A tilting table runs on crossed rollers between curved rails, two fixed and two moving, all to be one part. Radii and depths are from the tilt axis; x runs along the rail and y back from its running face.

- Rollers: 3 mm diameter, 2.8 mm long, axes alternately at ±45°, centred on radius 89.25. Facing rails stand 1.5 mm apart.
- Seats: the table's at radius 85, above the rail, and the cradle's at radius 93.5, below it. Either may be used.
- M4 screws hold it from above or below, at x = ±15.5, y = 5.
- The tips of other M4 screws come down to depth 82 at x = ±25, y = 4.5, and must not touch.
- The ends, at x = ±32.5, each take an M3 screw 3.5 mm long, centred behind the roller track.
- Load 40 N plus preload, with smooth travel for years.
- 2,000 a year.

Line contact on small rollers wants a hard, true track, so the rail is bearing steel 100Cr6. It is milled and tapped soft, then hardened to 58 to 62 HRC. The back and seats are ground first and the vee from them, since its place decides where the table's axis lies.

The section is 8.5 mm square and fills the space between the two seat radii, so one part serves in all four places. The 90° vee is 1.37 mm deep, which sets the 1.5 mm gap with 3 mm rollers. A relief at its root, 1 mm wide and reaching 1.6 mm below the face, gives the grinding wheel's corner somewhere to go.

Two M4 threads run right through, so screws can enter from either side. At x = ±25 the top is hollowed to depth 83, 1 mm beyond the foreign screws' tips, with a 1 mm radius at the bottom to avoid a sharp corner in hardened steel. The end threads are 5 mm deep. They break into the hollows 4.3 mm in, beyond the tips of their 3.5 mm screws, so the edges there must be deburred before hardening.

The model, in CadQuery:

```python
"""Lower rail."""

from math import sqrt
import cadquery as cq

PITCH = {3: 0.5}  # ISO metric threads
GRID = 25  # the foreign screws stand this far from the middle of the stage, both ways
SIDE = 65
STAGE_H = 26
HALF = SIDE / 2
PIVOT_H = 50  # the tilt axis lies this far above a second stage, which stands on this one
RAIL, RAIL_R, RAIL_GAP, RACE_Y = 8.5, 1, 1.5, 19.75
RAIL_SCREW_X = 15.5
RAIL_SCREW_Y = 5
ROLLER_D = 3
ROOT_W, ROOT_DEPTH = 1, 1.6  # grinding relief of the vee
END_TAP = 5
HOLLOW_D, HOLLOW_R = 6.4, 1
VEE = ROLLER_D / sqrt(2) - RAIL_GAP / 2  # depth and half width of the groove
OUTER_Y = RACE_Y + RAIL_GAP / 2  # from the middle of the stage to the rail's grooved face, which is y = 0 here

# Heights and radii of the lower tilt stage, from the pivot
TOP = -PIVOT_H - STAGE_H
SEAM = 94.5
HOLLOW = 7
RACE = SEAM - 1 - RAIL / 2


def under(radius, x):
    """Height of an arc about the pivot, at x."""
    return -sqrt(radius**2 - x**2)


def tapped(d, depth):
    return (d, depth), (d - PITCH[d], depth + 2 * PITCH[d])


profile = (
    cq.Sketch()
    .push([(RACE, RAIL / 2)])
    .rect(RAIL, RAIL)
    .reset()
    .vertices()
    .fillet(RAIL_R)
    .reset()
    .push([(RACE, 0)])
    .rect(VEE * sqrt(2), VEE * sqrt(2), angle=45, mode="s")
    .rect(ROOT_W, 2 * ROOT_DEPTH, mode="s")
    .reset()
)

rail = (
    cq.Workplane("XY")
    .placeSketch(profile)
    .revolve(180, (0, 0, 0), (0, 1, 0))
    .intersect(cq.Workplane("XY").box(SIDE, SIDE, 2 * SEAM))
)

screws = (
    cq.Workplane("XY", origin=(0, 0, TOP))
    .pushPoints([(-RAIL_SCREW_X, RAIL_SCREW_Y), (RAIL_SCREW_X, RAIL_SCREW_Y)])
    .circle(4 / 2)
    .extrude(-STAGE_H)
)
rail = rail.cut(screws)

for d, depth in tapped(3, END_TAP):
    tap = (
        cq.Workplane("YZ", origin=(-HALF, RAIL / 2, under(RACE, HALF)))
        .circle(d / 2)
        .extrude(depth)
    )
    rail = rail.cut(tap).cut(tap.mirror("YZ"))

hollow = (
    cq.Workplane("XY")
    .circle(HOLLOW_D / 2)
    .extrude(-HOLLOW)
    .faces("<Z")
    .edges()
    .fillet(HOLLOW_R)
)
for x in (-GRID, GRID):
    rail = rail.cut(hollow.translate((x, GRID - OUTER_Y, TOP)))

result = rail
```
